The upper terminal of our capacitor bolts to the customer's plate through this part. Its seat on the vessel's top is height 0, and the plate lies at 13.5 mm. The plate has six M4 screws on a 59.7 mm circle, tightened to 1.5 Nm. On the vessel's top a round step, 52.96 mm across and 3 mm high, is there to centre the part, and a low rim of 71 mm bore surrounds it. A drive housing stands in the middle: its flange is 48 mm across, reaches 6.6 mm high and is shifted by up to 0.3 mm when it is set. The part carries 63 A and much of the unit's heat. It goes on before the vessel's last furnace run, so it must do its job in whatever state the furnace leaves it. We build 2,000 a year.

Current and heat call for copper with full contact on both faces; the furnace then leaves that copper soft. The answer is a solid ring with long threads. It is turned from oxygen-free copper tube, 66.5 mm outside, 53 mm inside and 13.5 mm high, then drilled, tapped and brazed on.

At 1.5 Nm a screw pulls about 1,900 N. The threads are 7 mm deep, 6.7 mm after the chamfer, and their copper fills about three quarters of the 4 mm cylinder on which it would shear. So the shear is 1,900 / (0.75 × π × 4 × 6.7) = 30 MPa, which soft copper bears, as it shears off at about 150 MPa. The holes are drilled 10 mm deep to give the tap room, and 3.5 mm of solid copper stays under them.

The 59.7 mm circle runs almost midway through the ring's width and leaves about 1.4 mm beside each thread. The bore slips over the centring step and clears the housing's flange by 2.2 mm at its worst shift.

The part in CadQuery (millimetres):

```python
"""Mounting ring."""

import cadquery as cq

EDGE = 0.3  # broken edges
BOLT_CIRCLE = 59.7
BOLTS = 6
BOLT_D, BOLT_CORE = 4, 3.3
RING_D, RING_BORE, RING_H = 66.5, 53, 13.5
RING_TAP, RING_DRILL = 7, 10

result = (
    cq.Workplane("XY")
    .circle(RING_D / 2)
    .circle(RING_BORE / 2)
    .extrude(RING_H)
    .faces(">Z")
    .workplane(origin=(0, 0, 0))
    .polarArray(BOLT_CIRCLE / 2, 0, 360, BOLTS)
    .cboreHole(BOLT_CORE, BOLT_D, RING_TAP, RING_DRILL)
    .faces(">Z")
    .edges()
    .chamfer(EDGE)
)
```
